- Supports the upper run of a short conveyor belt on a parcel robot.
- Datum: inner face of the upper run, midway between the rollers; y is the belt's direction.
- Rollers: 50 mm in diameter, axes at y ±159, 25 below the datum. The one at -159 moves inward by up to 12 to slacken the belt.
- Belt: runs both ways at 1 m/s. A rib inside each edge, 3 high, leaves 282 clear between them. The lower run's inner face lies 50 below.
- Side plates: inner faces 300 apart. Each has two M4 screws at y 26 and -92, 25 below the datum, with a 10 mm spacer on each screw.
- Load: a 5 kg parcel, or a hand with 250 N.
- 1,000 a year, indoors.

The job is a smooth table with two fixing sides. I fold it from one 2 mm sheet of 5052-H32, which bends well and is light.

It is 280 mm wide: that meets the 10 mm spacers and leaves 1 mm to each belt rib. The top lies 0.2 mm under the belt's natural line, so an empty belt hardly rubs. The flat is 240 mm long, and at both ends a 10 mm lip bends down by 20 degrees; whichever way the belt runs, it meets no edge there. But the lips are only 268 mm wide: beside them, at y ±114, the bends of the sides begin with cut ends, level with the top and under the belt. Square, they would scrape the belt whichever way it runs, so all four are rounded by 0.5 mm. The rounding runs on along the outer edges of the sides, where a rib can touch if the belt wanders.

The sides go down 35 mm, past the screws, and stay clear of the lower run. Self-clinching M4 nuts sit in them, because the inside can't be reached once the belt is on.

As a plain strip, 250 N in the middle gives 250 x 280/4 over 160 mm³, about 110 MPa. In H32 it sags visibly but springs back; soft 5052 yields at about 90 MPa and would stay bent. A hand at the bed's free ends is still to be tested.

CAD program (build123d, mm):

```python
"""Slider bed. Carries the upper run.

Z = 0 is the bed's top, 0.2 below the brief's datum. ROLLER_Z and BED_TOP are heights above the floor.
"""

from math import cos, radians, sin
from build123d import *

CLINCH_HOLE = 5.4
ROLLER_Z = 196
ROLLER_D = 50
BED_T, BED_W, BED_L, BED_LIP, BED_LIP_ANGLE, BED_SIDE_L, BED_SIDE_H = 2, 280, 240, 10, 20, 228, 35
BED_TOP = ROLLER_Z + ROLLER_D / 2 - 0.2
BED_SCREW_Y = (26, -92)
BED_END_R = 0.5  # the belt runs over the cut ends of the side bends
BOTH = (1, -1)


def folded(thickness, *corners):
    """The section of a bent strip along the corners of its middle line."""
    points = [Vector(*corner) for corner in corners]
    ways = [(b - a).normalized() for a, b in zip(points, points[1:])]
    lefts = [Vector(-way.Y, way.X) for way in ways]
    mitres = [lefts[0], *((a + b) / (1 + a.dot(b)) for a, b in zip(lefts, lefts[1:])), lefts[-1]]
    turns = [a.cross(b).Z for a, b in zip(ways, ways[1:])]
    faces = {side: [p + m * (side * thickness / 2) for p, m in zip(points, mitres)] for side in BOTH}
    with BuildSketch() as section:
        with BuildLine():
            Polyline(*faces[1], *reversed(faces[-1]), close=True)
        make_face()
        for side, face in faces.items():
            for corner, turn in zip(face[1:], turns):
                fillet(section.vertices().sort_by_distance(corner)[0], thickness * (1 if turn * side > 0 else 2))
    return section.sketch


BED_SCREWS = [(y, ROLLER_Z) for y in BED_SCREW_Y]

x, z, lip = (BED_W - BED_T) / 2, -BED_T / 2, radians(BED_LIP_ANGLE)
tip = (BED_L / 2 + BED_LIP * cos(lip), z - BED_LIP * sin(lip))
with BuildPart() as bed:
    extrude(Plane.XZ * folded(BED_T, (-x, -BED_SIDE_H), (-x, z), (x, z), (x, -BED_SIDE_H)), BED_SIDE_L / 2, both=True)
    fillet(bed.edges().filter_by(Axis.X).group_by(Axis.Z)[0], 5)
    fillet(bed.edges().filter_by(Axis.X).group_by(Axis.Z)[-1], BED_END_R)  # goes on around the sides; the lips' strip then fills the middle
    extrude(Plane.YZ * folded(BED_T, (-tip[0], tip[1]), (-BED_L / 2, z), (BED_L / 2, z), tip), BED_W / 2 - 3 * BED_T, both=True)
    with Locations(Plane.YZ):
        with Locations(*[(y, height - BED_TOP) for y, height in BED_SCREWS]):
            Hole(CLINCH_HOLE / 2)

result = bed.part
```
